- Folding arm of a mini quadcopter: carries one motor and hides its leads.
- Datum: pivot axis, +x toward the rotor when open, floor z 0, mm.
- Rotor axis at x 15.3. Motor can 6 x 15, front face z 23.3, nose 2.2, fitted from below; it needs cooling. The propeller's hub, 3.1 across, turns over the nose from z 24.1 up.
- Pivot: between faces at z 11.1 and 19.3, in a scallop of the body 10.1 across. Fixed journal 7.8 across to z 12.4; fixed post 3.8, with V-grooves 0.5 deep at 261° and 34°, z 12–15.
- Stop block on the journal: 98° to 197°, radius 2.1–3.9, top z 14.4. Swing 0–115°.
- Foot cup, 8.2 across, meets it at z 13.3. Its loop, opening 3 wide, catches at z 16.9 on the outer side; its strip, 3.2 wide, closes the underside at z 11.9.
- Two 0.6 leads with a plug 3.9 x 3 x 1.3 pass to the pivot and half round the post.
- Loads: 10 N at the rotor, sideways or down; hold both ends of the swing against 0.85 mN·m, the motor's peak torque.
- 800,000 a year.

The arm has to hold itself open, so I mould the spring into it, and that calls for nylon. A tongue 2.8 mm wide, 1.25 mm thick at its root and 1 mm at its tip, hangs inside the drum at 270°. Its bump enters the post's grooves. They lie 9° beyond the stops, so the tongue stays bent and presses the arm home.

A 0.7 mm shelf divides the drum. Below it two ribs meet the stop block; above it the leads lie in their own trough. The channel along the beam is 3.4 mm wide, so the plug passes whole.

The beam is 5 mm wide and 7.3 mm deep. Where only its two side walls carry, 0.7 mm at their thinnest, 10 N down gives 10 × 10.6 / (2 × 0.7 × 7.3² / 6) = 9 MPa.

Four ribs at 5.9 mm grip the 6 mm can, and a ring above stops it. Four windows in the crown cool it.

The part in FreeCAD (millimetres):

```python
"""Arm."""

import FreeCAD as App
import Part
from FreeCAD import Vector
import math

PIVOT = 16.7  # x and y of the fold pivots
ROTOR = 27.5  # x and y of the rotors
ARM = (ROTOR - PIVOT) * math.sqrt(2)
DRAFT = 0.6
SLOPE = math.tan(math.radians(DRAFT))
PLAY = 0.1  # on each side of a moulded fit
POST_D = 3.8
NOTCH_Z = 14
DRUM_D, DRUM_BORE, DRUM_Z, DRUM_TOP, ARM_WALL = 9.8, 8, 11.2, 19.2, 0.9
BEAM_W, BEAM_Z = 5, 11.9
SHELF_Z, TROUGH_Z, SLEEVE_D, SLEEVE_Z = 14.7, 15.4, 5.3, 18.3  # a shelf parts the drum: the stops lie under it, the leads in a trough round a sleeve above it
WAY_R = 4.7  # where the beam's channel opens into the trough
STOP_SPAN, STOP_R = 73, 2.3  # two ribs in the drum end the fold; their faces lie so many degrees from the tongue
DETENT_AT, TONGUE_W, TONGUE_T, TONGUE_TIP_T, TONGUE_Z, TONGUE_ROOT, TONGUE_SLIT = 270, 2.8, 1.25, 1, 12.6, 17.9, 0.65
BUMP_REACH, BUMP_FLANK, BUMP_NOSE, BUMP_H = 0.6, 45, 0.25, 0.5  # the tongue's V-shaped bump reaches so far into the post's circle
POD_D, POD_SEAM_Z, CROWN_Z, POD_TOP = 8.2, 13.3, 20, 24.6
CROWN_D, CROWN_TOP_D, CROWN_HOLE = 7.8, 7.4, 4.2
WINDOW_W, WINDOW_Z = 3, 20.5
WEDGE_ARC, WEDGE_H, WEDGE_Z = 32, 0.44, 16.9
LOOP_W = 5
LOOP_SINK = 0.25  # the loop's legs start this deep in the pod, and run a millimetre longer, so that they spring
DUCT_W = 3.2
CHANNEL_END = 3.88  # from the pod's axis
MOTOR_Z = 23.3
MOTOR_SEAT_D = 6.16
GRIP_D = 5.9
GRIP_RIB_D = 0.9
ORIGIN, UP = Vector(0, 0, 0), Vector(0, 0, 1)


def polar(r, angle):
    return r * math.cos(math.radians(angle)), r * math.sin(math.radians(angle))


def fan(r, start, end):
    """Corners of a sector that reaches past radius r."""
    return [(0, 0), *(polar(1.3 * r, start + (end - start) * k / 4) for k in range(5))]


def both_sides(points):
    """A profile from its right half."""
    return [*points, *((-u, v) for u, v in reversed(points))]


def outline(points):
    """A closed polygon."""
    return Part.makePolygon([*points, points[0]])


def outline_at(z, points):
    return outline([Vector(x, y, z) for x, y in points])


def bar(x, points, length):
    """Runs along +x from a profile of (y, z)."""
    return Part.Face(outline([Vector(x, y, z) for y, z in points])).extrude(Vector(length, 0, 0))


def turned(points, start=0, arc=360):
    """A profile of (radius, z), turned about the z axis from that angle on."""
    face = Part.Face(outline([Vector(r, 0, z) for r, z in points]))
    return face.rotated(ORIGIN, UP, start).revolve(ORIGIN, UP, arc)


def rectangle(z, start, end, width):
    """Lies along +x."""
    return outline_at(z, [(start, -width / 2), (end, -width / 2), (end, width / 2), (start, width / 2)])


def drafted_block(z, top, start, end, width):
    """Lies along +x; all four sides lean inward."""
    lean = SLOPE * (top - z)
    return Part.makeLoft([rectangle(z, start, end, width), rectangle(top, start + lean, end - lean, width - 2 * lean)], True, True)


def bore_radius(z):
    return POST_D / 2 + PLAY + SLOPE * (z - TONGUE_Z)


def post_bore():
    """Round on the side that runs on the post, square toward the detent tongue."""
    sections = []
    for z in (TONGUE_Z, DRUM_TOP):
        r = bore_radius(z)
        half = (TONGUE_W + 2 * r - POST_D - PLAY) / 2
        x = math.sqrt(r ** 2 - half ** 2)
        a, b, c, d = Vector(x, half, z), Vector(x, -half, z), Vector(r, -half, z), Vector(r, half, z)
        sections.append(Part.Wire([
            Part.Arc(a, Vector(-r, 0, z), b).toShape(),
            Part.LineSegment(b, c).toShape(),
            Part.LineSegment(c, d).toShape(),
            Part.LineSegment(d, a).toShape(),
        ]))
    return Part.makeLoft(sections, True, True).rotated(ORIGIN, UP, DETENT_AT)


def way_cone():
    """Parts the beam's channel, which is open below, from the trough, which is open above."""
    cone = Part.makeCone(WAY_R + SLOPE * (TONGUE_Z - DRUM_Z), WAY_R + SLOPE * (DRUM_TOP - DRUM_Z), DRUM_TOP - TONGUE_Z, Vector(0, 0, TONGUE_Z))
    return cone.rotated(ORIGIN, UP, 180)  # the seam faces away from the beam


def drum_room():
    """What is hollow from below: the journal's bore, the stop block's way under the shelf, and the tongue's pocket."""
    height = DRUM_TOP - DRUM_Z
    journal = Part.makeCylinder(DRUM_D / 2, TONGUE_Z - DRUM_Z, Vector(0, 0, DRUM_Z))
    sector = Part.Face(outline_at(TONGUE_Z, fan(DRUM_D / 2, DETENT_AT + STOP_SPAN - 360, DETENT_AT - STOP_SPAN)))
    sector = sector.extrude(Vector(0, 0, SHELF_Z - TONGUE_Z))
    core = Part.makeCylinder(STOP_R, SHELF_Z - TONGUE_Z, Vector(0, 0, TONGUE_Z))
    pocket = drafted_block(TONGUE_Z, TONGUE_ROOT, TONGUE_W / 2, TONGUE_W / 2 + DRUM_D / 2, TONGUE_W + 2 * TONGUE_SLIT + PLAY)
    pocket = pocket.rotated(ORIGIN, UP, DETENT_AT)
    wall = Part.makeCone(DRUM_BORE / 2, DRUM_BORE / 2 - SLOPE * height, height, Vector(0, 0, DRUM_Z))
    wall = wall.rotated(ORIGIN, UP, DETENT_AT + STOP_SPAN - 4)  # the seam falls on a stop, over the beam's channel
    return journal.multiFuse([sector, core, pocket]).removeSplitter().common(wall)


def lead_trough():
    """What is hollow from above: the leads' trough and its mouth to the beam, which a motor's plug passes."""
    lean, half = SLOPE * (DRUM_TOP - TROUGH_Z), DUCT_W / 2 + PLAY
    wall, sleeve = DRUM_BORE / 2, SLEEVE_D / 2
    # the tongue's housing trims the mouth on its side
    mouth = bar(sleeve + 0.3, [(half, TROUGH_Z), (half + lean, DRUM_TOP), (-2 * half, DRUM_TOP), (-2 * half, TROUGH_Z)], DRUM_D / 2)
    mouth = mouth.common(way_cone())
    trough = turned([(sleeve + lean, TROUGH_Z), (wall, TROUGH_Z), (wall + lean, DRUM_TOP - 0.2), (wall + lean + 0.2, DRUM_TOP),
                     (0, DRUM_TOP), (0, SLEEVE_Z), (sleeve, SLEEVE_Z)], DETENT_AT)
    housing = Part.makeLoft([
        outline_at(z, both_sides([(DRUM_D, -DRUM_D), (DRUM_D, out - half - lean), (sleeve + 0.05 + out, out - half - lean), (sleeve + 0.05 + out, out - 0.3)]))
        for z, out in ((TROUGH_Z, lean), (DRUM_TOP, 0))
    ], True, True)  # the tongue's housing
    return trough.fuse(mouth).removeSplitter().cut(housing)


def detent_tongue():
    """Hangs from the drum's deck; the post's bore trims its inner side."""
    length = TONGUE_ROOT - TONGUE_Z
    start = POST_D / 2
    tongue = Part.makeLoft([
        rectangle(z, start, start + 2 * TONGUE_T, width)
        for z, width in ((TONGUE_Z, TONGUE_W - 2 * SLOPE * length), (TONGUE_ROOT, TONGUE_W))
    ], True, True)
    back = Part.makeCone(bore_radius(TONGUE_Z) + TONGUE_TIP_T, bore_radius(TONGUE_ROOT) + TONGUE_T, length, Vector(0, 0, TONGUE_Z))
    return tongue.common(back.rotated(ORIGIN, UP, 180)).rotated(ORIGIN, UP, DETENT_AT)


def vee(z, back):
    """The detent's V along +x with its rounded nose, set back so far."""
    flank = math.radians(BUMP_FLANK)
    apex = POST_D / 2 - BUMP_REACH - BUMP_NOSE * (1 / math.cos(flank) - 1)
    reach = bore_radius(TONGUE_Z) + PLAY
    half = (reach - apex) / math.tan(flank)
    nose = POST_D / 2 - BUMP_REACH + back
    x, y = nose + BUMP_NOSE * (1 - math.cos(flank)), BUMP_NOSE * math.sin(flank)
    a, b = Vector(x, y, z), Vector(x, -y, z)
    c, d = Vector(reach + back, -half, z), Vector(reach + back, half, z)
    return Part.Wire([
        Part.Arc(a, Vector(nose, 0, z), b).toShape(),
        Part.LineSegment(b, c).toShape(),
        Part.LineSegment(c, d).toShape(),
        Part.LineSegment(d, a).toShape(),
    ])


def detent_bump():
    """Sits on the tongue; its top is a lead-in for the post."""
    sections = [vee(z, back) for z, back in ((TONGUE_Z, 0), (TONGUE_Z + BUMP_H, 0), (NOTCH_Z, BUMP_REACH + 2 * PLAY))]
    return Part.makeLoft(sections, True, True).rotated(ORIGIN, UP, DETENT_AT)


def motor_seat(bottom, top):
    """The drafted bore of the pod, between those heights."""
    return Part.makeCone(*(MOTOR_SEAT_D / 2 + SLOPE * (POD_TOP - z) for z in (bottom, top)), top - bottom, Vector(0, 0, bottom))


def crown_windows():
    """What the windows take from the crown; the lid over the motor stays."""
    lid = motor_seat(MOTOR_Z, POD_TOP)
    window = bar(0, both_sides([(WINDOW_W / 2, WINDOW_Z), (WINDOW_W / 2 + 0.15, POD_TOP)]), POD_D)
    return [window.rotated(ORIGIN, UP, angle).cut(lid) for angle in (45, 135, 225, 315)]


def loop_recess():
    """What the pod gives up for the legs of the foot's loop, along +x."""
    pod = POD_D / 2
    recess = turned([(pod - LOOP_SINK - PLAY / 2, POD_SEAM_Z), (pod + 1, POD_SEAM_Z), (pod + 1, WEDGE_Z - 0.2), (pod, WEDGE_Z - 0.2)], -90, 180)
    width = LOOP_W + 2 * PLAY
    return recess.common(Part.makeBox(POD_D, width, POD_TOP, Vector(0, -width / 2, 0)))


def make_arm():
    pod, at_pod = POD_D / 2, Vector(ARM, 0, 0)

    # for the leads, open below; it notches the drum's skirt for the foot's heel
    channel = drafted_block(DRUM_Z, DRUM_TOP - ARM_WALL, 0, ARM - CHANNEL_END, DUCT_W + 2 * PLAY).cut(way_cone())

    # grips the can; its lower end is a lead-in
    rib = turned([(0, POD_SEAM_Z + 0.6), (GRIP_RIB_D / 4, POD_SEAM_Z + 0.6), (GRIP_RIB_D / 2, POD_SEAM_Z + 1.6), (GRIP_RIB_D / 2, MOTOR_Z), (0, MOTOR_Z)], 90, 180)
    rib = rib.translated(Vector((GRIP_D + GRIP_RIB_D) / 2, 0, 0))
    ribs = [rib.rotated(ORIGIN, UP, angle).translated(at_pod) for angle in (0, 90, 180, 270)]

    sleeve = turned([(0, POD_SEAM_Z), (pod, POD_SEAM_Z), (pod - SLOPE * (CROWN_Z - POD_SEAM_Z), CROWN_Z), (CROWN_D / 2, CROWN_Z + 0.3),
                     (CROWN_TOP_D / 2, POD_TOP - 0.15), (CROWN_TOP_D / 2 - 0.15, POD_TOP), (0, POD_TOP)], 45)  # the seam falls in a window
    # catch for the foot's loop
    wedge = turned([(pod - 0.5, POD_SEAM_Z), (pod - 0.1, POD_SEAM_Z), (pod + WEDGE_H, WEDGE_Z - 0.4), (pod + WEDGE_H, WEDGE_Z), (pod - 0.5, WEDGE_Z)],
                   -WEDGE_ARC / 2, WEDGE_ARC)
    sleeve = sleeve.cut(loop_recess()).fuse(wedge).removeSplitter().translated(at_pod)

    # beam
    beam = bar(0, both_sides([(BEAM_W / 2, BEAM_Z), (BEAM_W / 2 - SLOPE * (DRUM_TOP - BEAM_Z), DRUM_TOP)]), ARM)
    beam = beam.cut(Part.makeCylinder(pod + PLAY, POD_SEAM_Z - DRUM_Z, Vector(ARM, 0, DRUM_Z)))

    # drum
    drum = turned([(0, DRUM_Z), (DRUM_D / 2, DRUM_Z), (DRUM_D / 2, BEAM_Z), (DRUM_D / 2 - SLOPE * (DRUM_TOP - BEAM_Z), DRUM_TOP), (0, DRUM_TOP)])

    arm = beam.fuse(drum).fuse(sleeve).removeSplitter()
    hole = Part.makeCylinder(CROWN_HOLE / 2, POD_TOP - MOTOR_Z, Vector(0, 0, MOTOR_Z))
    for room in (motor_seat(POD_SEAM_Z, MOTOR_Z), hole, *crown_windows()):
        arm = arm.cut(room.translated(at_pod))
    for rib in ribs:
        arm = arm.fuse(rib)
    for room in (drum_room(), lead_trough(), channel):
        arm = arm.cut(room)
    arm = arm.fuse(detent_tongue()).cut(post_bore()).fuse(detent_bump())
    return arm.removeSplitter()


result = make_arm()
Part.show(result)
```
